- What it does: gives one M2 screw of a hanging micro servo a thread, above a floor that is too thin for one. Each servo has one at either end.
- Datum: the middle of the servo's case, which is 22.8 x 12.2 mm and stands up through the floor.
- Screw: on the centre line, 13.9 mm from the middle. It is 6 mm long and comes from below through a 2.5 mm ear and the 1.5 mm floor.
- Floor: flat over 19 mm of width; it ends 24.8 mm from the middle at one end of the case.
- The servo is already in place when this part is fitted. Its lead leaves the case about 10 mm above the floor.
- No spanner reaches the place, so the part must not turn with its screw.
- Load: 4.9 N hanging from the servo, and 0.18 N m about its shaft.
- 4,000 a year.

A loose M2 nut would spin and be hard to hold. This part is a flat U instead, which slides along the floor, under the lead, on to the end of the case. Its legs lie 0.25 mm from the case's sides, so the case stops it from turning.

It is laser-cut from 3 mm 6061-T6 and tapped M2. The screw has 6 - 2.5 - 1.5 = 2 mm left for the thread, five turns, which is ample even if one screw carries all of the hanging 4.9 N. The 0.18 N m doesn't pull on the thread: it pushes the two screws sideways, and over 27.8 mm that is 6.5 N each.

The U is 18 mm wide, to lie on the 19 mm that is flat. Its legs are 2.65 mm wide and stop 0.5 mm short of the case's middle, so two opposed pieces don't touch. It ends 17 mm from the middle, well inside the floor. One shape serves both ends, turned round.

The model, in CadQuery:

```python
"""Nut frame."""

import cadquery as cq

WINDOW_PLAY = 0.5
MICRO_L = 22.8
MICRO_W = 12.2
MICRO_PITCH = 27.8
FRAME_L, FRAME_W, FRAME_T, FRAME_GAP = 34, 18, 3, 1  # the tapped frame, in two halves, that the micro servo's screws draw onto the wrist's floor
MICRO_WINDOW_ROUND = 0.6


def micro_window(depth):
    return (
        cq.Workplane("XY")
        .rect(MICRO_L + WINDOW_PLAY, MICRO_W + WINDOW_PLAY)
        .extrude(depth)
        .edges("|Z")
        .fillet(MICRO_WINDOW_ROUND)
    )


def nut_frame_blank():
    """One half. It slides along the floor, under the lead, on to an end of the servo's case, which keeps it from turning."""
    other_half = (
        cq.Workplane("XY")
        .center(FRAME_GAP / 2 - FRAME_L / 2, 0)
        .rect(FRAME_L, 2 * FRAME_W)
        .extrude(FRAME_T)
    )
    return (
        cq.Workplane("XY")
        .rect(FRAME_L, FRAME_W)
        .extrude(FRAME_T)
        .edges("|Z")
        .fillet(3)
        .cut(micro_window(FRAME_T))
        .cut(other_half)
    )


result = (
    nut_frame_blank()
    .faces(">Z")
    .workplane(origin=(MICRO_PITCH / 2, 0, 0))
    .hole(2)  # M2
)
```
